As the first segment of a robotic hand's middle finger, this piece joins knuckle and middle joint, is seen and touched, and is needed 2,000 times a year. From the knuckle axis (y to the palm, z to the fingertip), 3 mm pins lie at (0, 0), at (7, 36) for the middle joint and at (11.7, 9.4) for a pull link with a 6 mm wide bush; at both joints it straddles a 6 mm tongue with a 0.5 mm bush flange on each side and a 0.4 mm spring washer. A second link, 2 mm thick, runs inside from (4.8, −4.3) to (2.8, 31.7) when the finger is straight. The knuckle bends 78° and the middle joint 84°, the next fingers are 21 mm away, and a knock puts 835 N on the pull link's pin.

The piece is a curved shell round two moving links. I die-cast it in zinc, which fills thin cheeks, and chrome it against wear.

A channel runs through it, open to the palm and, at both joints, through the back, so that the tongues can turn. It is 6.4 mm wide at the knuckle pin as cast, with 1° of draft. Flat faces matter only where flanges and washer bear, and there the cheeks are milled to 6 + 1 + 0.4 = 7.4 mm.

The pin holes are reamed in line at 3.02 mm and countersunk at 12 mm across, so the pins slip in and are riveted without stressing the zinc. At the pull pin 2 mm of one cheek bears, but only 1.6 mm of the cheek on the spring washers' side, which takes about half the load: 835 / (2 × 1.6 × 3) = 87 MPa, still far below the 200 MPa or so at which die-cast zinc yields.

The outside is about 14 mm wide at the knuckle and 11.6 mm at the waist, where only links pass. That leaves about 7 mm to the next finger.

CAD program (CadQuery, mm):

```python
"""Long proximal."""

import math
import cadquery as cq

length = 36
MIDDLE_Y = 7  # the middle joint stands this far toward the palm
HUB_R = 4.5
CRANK_NOSE_R = 3
EAR_R = 4.2
CRANK = (15, 39)  # pull pin from the knuckle: radius, degrees above the palm's normal
FORK_W = 6
CHANNEL_W = 6.4
CHEEK_CUT_D, CHEEK_CUTS = 40, ((15, -30), (11.3, 46))  # the side cutter, and its centre from knuckle and middle joint
JOINT_SPRING = (3.2, 7, 0.4)  # bore, outside, working height: it holds each finger joint against its other cheek
DRAFT = 1
BUSH = (3, 4.5, 2, 7.5, 0.5)  # bore, seat, length, flange, flange thickness
PIVOT_D = 3
SLIP = 0.02
RIVET_HEAD = 0.5
SINK_RUN = 4  # a countersink runs out this many times its depth, on rounded cheeks
JOINT_PIN_L = 12
TAPER = math.tan(math.radians(DRAFT))


def polar(radius, degrees, centre=(0, 0)):
    return centre[0] + radius * math.cos(math.radians(degrees)), centre[1] + radius * math.sin(math.radians(degrees))


def belt(plane, *wheels):
    """The outline that runs anticlockwise round circles (u, v, radius); 0 is a corner, a negative radius a hollow."""
    ends = []
    for a, b in zip(wheels, wheels[1:] + wheels[:1]):
        way = math.degrees(math.atan2(b[1] - a[1], b[0] - a[0]) - math.acos((a[2] - b[2]) / math.dist(a[:2], b[:2])))
        ends.append((polar(a[2], way, a), polar(b[2], way, b)))
    path = plane.moveTo(*ends[0][0])
    for (_, end), (onward, _) in zip(ends, ends[1:] + ends[:1]):
        path = path.lineTo(*end)
        if math.dist(end, onward) > 1e-6:
            path = path.tangentArcPoint(onward, relative=False)
    return path.close()


def section(z, x0, x1, y0, y1, mid, back, palm, spans=12):
    """A rounded section at z: x0 to x1 wide at y = mid, y0 to y1 deep; back and palm: 2 an ellipse, 5 nearly square."""
    x, half, edges = (x0 + x1) / 2, (x1 - x0) / 2, []
    for deep, power in ((y1 - mid, palm), (y0 - mid, back)):
        lean, fine = 1.5 * TAPER * abs(deep), []
        for k in range(401):
            turn = k * math.pi / 400
            rise = math.sin(turn) ** (2 / power) if 0 < k < 400 else 0
            across = x + (half - lean * rise) * math.copysign(abs(math.cos(turn)) ** (2 / power), math.cos(turn))
            fine.append(cq.Vector(across, mid + deep * rise, z))
        run = [0]
        for a, b in zip(fine, fine[1:]):
            run.append(run[-1] + (b - a).Length)
        points, i = [fine[0]], 0
        for k in range(1, spans):
            s = run[-1] * k / spans
            while run[i + 1] <= s:
                i += 1
            points.append(fine[i] + (fine[i + 1] - fine[i]) * ((s - run[i]) / (run[i + 1] - run[i])))
        points.append(fine[-1])
        ways = [cq.Vector(-lean, way * deep, 0).normalized() * (run[-1] / spans) for way in (1, -1)]
        edges.append(cq.Edge.makeSpline(points, tangents=ways, parameters=list(range(spans + 1)), scale=False))
    return cq.Wire.assembleEdges(edges)


def evenly(rows, count):
    """Rows at even steps, on curves that pass through the given ones without overshoot."""
    steps = [math.hypot(b[0] - a[0], max(abs(v - u) for u, v in zip(a[1:5], b[1:5]))) for a, b in zip(rows, rows[1:])]
    rates = [[(v - u) / h for u, v in zip(a, b)] for a, b, h in zip(rows, rows[1:], steps)]
    slopes = [rates[0], *([2 * p * q / (p + q) if p * q > 0 else 0 for p, q in zip(a, b)] for a, b in zip(rates, rates[1:])), rates[-1]]
    for i in range(count):
        s, k = i * sum(steps) / (count - 1), 0
        while k < len(steps) - 1 and s > steps[k]:
            s, k = s - steps[k], k + 1
        t, h = s / steps[k], steps[k]
        yield [(1 + 2 * t) * (1 - t) ** 2 * a + t * (1 - t) ** 2 * h * p + t * t * (3 - 2 * t) * b + t * t * (t - 1) * h * q
               for a, b, p, q in zip(rows[k], rows[k + 1], slopes[k], slopes[k + 1])]


def wedge(width, y0, y1, y=0):
    """Section of a die blade that is width wide at y and grows toward +Y."""
    low, high = (width / 2 + (v - y) * TAPER for v in (y0, y1))
    return [(-low, y0), (low, y0), (high, y1), (-high, y1)]


def blade(width, profile, y=0):
    """A drafted slot with the given side view."""
    side = cq.Workplane("YZ", origin=(-width, 0, 0)).polyline(profile).close().extrude(2 * width)
    return (
        cq.Workplane("XY", origin=(0, 0, -90))
        .polyline(wedge(width, -15, 25, y)).close().extrude(180)
        .intersect(side, clean=True)
        .edges().fillet(0.4)
    )


def cross_hole(centre, diameter, width, chamfer):
    """A hole along x through cheeks that are width across, with both mouths chamfered."""
    r, inner, out = diameter / 2, width / 2 - chamfer, SINK_RUN * chamfer
    return (
        cq.Workplane("XY")
        .polyline([(-inner - out, 0), (inner + out, 0), (inner + out, r + out), (inner, r), (-inner, r), (-inner - out, r + out)])
        .close()
        .revolve(360, (0, 0), (1, 0))
        .translate((0, *centre))
    )


CRANK_PIN = polar(*CRANK)
CHEEKS = -FORK_W / 2 - BUSH[4], FORK_W / 2 + BUSH[4] + JOINT_SPRING[2]


def proximal_parting(length, z):
    return MIDDLE_Y * (z + HUB_R) / (length + EAR_R + HUB_R)


def proximal_channel(length):
    """Room for the links: open to the palm, and through the back at both joints. The cheeks have stock for milling only round their pins."""
    low, high = CHEEKS
    links = blade(CHANNEL_W, [(-7, -7), (20, -8), (20, length + 8), (-7, length + 7), (-7, length - 6), (0.1, length - 7), (-2.6, 5.5), (-7, 5)])
    room = blade(high - low, [(-0.3, 13), (20, 12), (20, length - 7.5), (0.6, length - 8)], y=-2)
    return links.union(room).translate(((low + high) / 2, 0, 0))


def proximal_body(length):
    waist = [(-5, 6.9, -4.8), (2, 7.1, -4.8), (10, 6.4, -3.6), (0.6 * length, 5.8, -2.5), (length - 4, 6.5, -1.2), (length + 5, 6.6, 0)]  # z, half width, back
    rows = [(z, -half, half, back, 17, proximal_parting(length, z), 3.2, 4) for z, half, back in waist]
    return cq.Workplane(obj=cq.Solid.makeLoft([section(*row) for row in evenly(rows, 16)]))


def proximal_side(length):
    return belt(cq.Workplane("YZ", origin=(-10, 0, 0)),
                (0, 0, HUB_R), (*CRANK_PIN, CRANK_NOSE_R), (12, length - 13, 3), (MIDDLE_Y + EAR_R + 3, length - 6, -3), (MIDDLE_Y, length, EAR_R),
                (MIDDLE_Y - EAR_R - 1.2, length + 1.2, -1), (-3, length - 2, 0), (-6, 7, 0))


def cheek_cuts(length):
    return [polar(*cut, joint) for cut, joint in zip(CHEEK_CUTS, ((0, 0), (MIDDLE_Y, length)))]


proximal = (
    proximal_body(length)
    .cut(proximal_channel(length))
    .intersect(proximal_side(length).extrude(20), clean=True)
)

for centre in ((0, 0), (MIDDLE_Y, length), CRANK_PIN):
    proximal = proximal.cut(cross_hole(centre, PIVOT_D + SLIP, JOINT_PIN_L, RIVET_HEAD))

cutters = (
    cq.Workplane("YZ", origin=(CHEEKS[0], 0, 0))
    .pushPoints(cheek_cuts(length))
    .circle(CHEEK_CUT_D / 2)
    .extrude(CHEEKS[1] - CHEEKS[0])
)

result = proximal.cut(cutters)
```
